- Job: support a gear rack along the inside wall of a track's beam, so that a carriage can drive itself along.
- Datum: the beam's wall (y = 0, positive into the bed), middle of the beam, rack sole (z = 0).
- The beam is 2,354 mm long between its end flanges. Its wall runs from z = -95 to 25.
- The rack is 39 x 39 mm, with its back at y = 13.
- Rack screws are M10 at y = 27, every 150 mm from x = -1,125 to 1,125, reaching 17 mm below the sole. Dowels of 8 mm stand on the same line at x = -750, -150, 450 and 1,050.
- The pinion's teeth pass at y = 44 and reach 3 mm below the sole.
- Peak tooth forces at y = 48, z = 19.5: 16.9 kN along, 6.5 kN toward the wall, 6 kN up or down.
- 240 a year.

The rack needs a straight sole and something to push back against. Both are milled into one S235 flat, 40 x 25 mm, after it has been welded to the beam and relieved.

Milling takes the top down to 22 mm and leaves a shoulder 3 mm high and 13 mm wide at the wall. The shoulder sets the rack's line and takes the 6.5 kN separating force; over 150 mm of rack that is 14 MPa.

The ledge stops at 40 mm, which keeps 4 mm from the pinion's teeth and still supports 27 mm of the rack's width.

The vertical tooth force bends the ledge at the wall. When it points up, the separating force adds to it, 30.5 mm above the ledge's mid-depth: (6,000 × 48 + 6,500 × 30.5) / (150 × 22² / 6) = 40 MPa over one screw pitch. The 22 mm also holds the full 17 mm of screw. The dowel holes are reamed through rack and ledge together, once the racks are set to pitch.

The part in build123d (millimetres):

```python
"""Rack ledge. Its back, y = 0, is welded to the beam.

Here the bed lies toward -y, and z = 0 is the ledge's underside, 22 below the rack's sole; x is as in the brief.
"""

from build123d import *

SECTIONS, SECTION_L = 6, 2400
END_T = 50  # thickness of the blocks that close the track's two ends
SECTION_X = [-END_T - SECTION_L * (k + 0.5) for k in range(SECTIONS)]
BEAM_W = 100
BEAM_Y = 395
BEAM_IN = BEAM_Y - BEAM_W
FLANGE_T = 23
BEAM_L = SECTION_L - 2 * FLANGE_T
RACKS = 2 * SECTIONS - 1
RACK_L = 1200
RACK_START = -1100
RACK_BACK = 282
RACK_HOLE_PITCH = 150
RACK_HOLE_IN = 14
RACK_DOWEL_X = 300
RACK_DOWEL = 8
RACK_X = [RACK_START - RACK_L * (k + 0.5) for k in range(RACKS)]
LEDGE_W, LEDGE_STOCK, LEDGE_T = 40, 25, 22
LEDGE_HOLES = [RACK_HOLE_PITCH * (k - 7.5) for k in range(16)]
LEDGE_DOWELS = sorted((x + s * RACK_DOWEL_X - SECTION_X[0] + SECTION_L / 2) % SECTION_L - SECTION_L / 2 for x in RACK_X[:2] for s in (1, -1))
LEDGE_HOLE_Y = RACK_BACK - RACK_HOLE_IN - BEAM_IN

shoulder = RACK_BACK - BEAM_IN
with BuildPart() as ledge:
    with BuildSketch(Plane.YZ):
        Polygon((-LEDGE_W, 0), (0, 0), (0, LEDGE_STOCK), (shoulder, LEDGE_STOCK), (shoulder, LEDGE_T), (-LEDGE_W, LEDGE_T), align=None)
    extrude(amount=BEAM_L / 2, both=True)
    with Locations(*[(x, LEDGE_HOLE_Y) for x in LEDGE_HOLES]):
        Hole(10 / 2)
    with Locations(*[(x, LEDGE_HOLE_Y) for x in LEDGE_DOWELS]):
        Hole(RACK_DOWEL / 2)

result = ledge.part
```
